Two side walls carry a laptop shelf 87 mm above the deck of a tracked robot, about 3 kg in all, through jolts of 3 g from any side. Each is held by two M4 screws from under the deck and two from above the shelf, 140 mm apart and 13 mm in from the wall's outer face, and there is no room for a spanner on the inside once the deck is fitted. Near the front end an antenna support 45 mm wide stands inside the wall; it curves up from the deck with an outer radius of 34 mm, centred 38 mm in from the wall's outer face and 34 mm up, and in the same way down from the shelf. Twenty walls are needed a year.

A sheet folded twice gives wall and both fixing flanges in one piece, so I use 2 mm 5052, laser-cut, folded to a C and anodised. It is 274 mm long and 87 mm high.

A 3 g jolt from the side is about 90 N, or 45 N per wall. Over half the height it bends the folds with 2 N m. Even if only 40 mm of sheet works at each screw, 80 x 2 mm in all, this is 37 MPa, so thin sheet is enough. Fore and aft the web works in its own plane and is stiffer still.

The flanges are 22 mm deep. This leaves 9 mm beyond the screws' centres and clears the antenna support by 1.8 mm; 30 mm flanges would run into it.

Each flange has two 5.4 mm holes for M4 clinch nuts, so no tool is needed inside. The upper and lower holes are in line and the piece is symmetrical, so one part serves both sides.

The part in CadQuery (millimetres):

```python
"""Channel."""

import cadquery as cq

CLINCH = {2.5: (4.2, 6.3, 1.5), 3: (4.2, 6.3, 1.5), 4: (5.4, 7.9, 2)}  # self-clinching nuts and standoffs: hole, body, height
CHANNEL_X = (-252, 22)
CHANNEL_H = 87
CHANNEL_FLANGE = 22
CHANNEL_T = 2
CHANNEL_R = 3
CHANNEL_L = CHANNEL_X[1] - CHANNEL_X[0]
CHANNEL_BOLT = (70, 13)


def make_channel():
    inside = (
        cq.Workplane("XY", origin=(0, CHANNEL_T, CHANNEL_T))
        .box(CHANNEL_L, CHANNEL_FLANGE - CHANNEL_T, CHANNEL_H - 2 * CHANNEL_T, centered=(True, False, False))
        .edges("|X and <Y")
        .fillet(CHANNEL_R)
    )
    return (
        cq.Workplane("XY")
        .box(CHANNEL_L, CHANNEL_FLANGE, CHANNEL_H, centered=(True, False, False))
        .edges("|X and <Y")
        .fillet(CHANNEL_R + CHANNEL_T)
        .cut(inside)
        .copyWorkplane(cq.Workplane("XY", origin=(0, 0, CHANNEL_H)))
        .pushPoints([(end * CHANNEL_BOLT[0], CHANNEL_BOLT[1]) for end in (-1, 1)])
        .hole(CLINCH[4][0])
    )


result = make_channel()
```
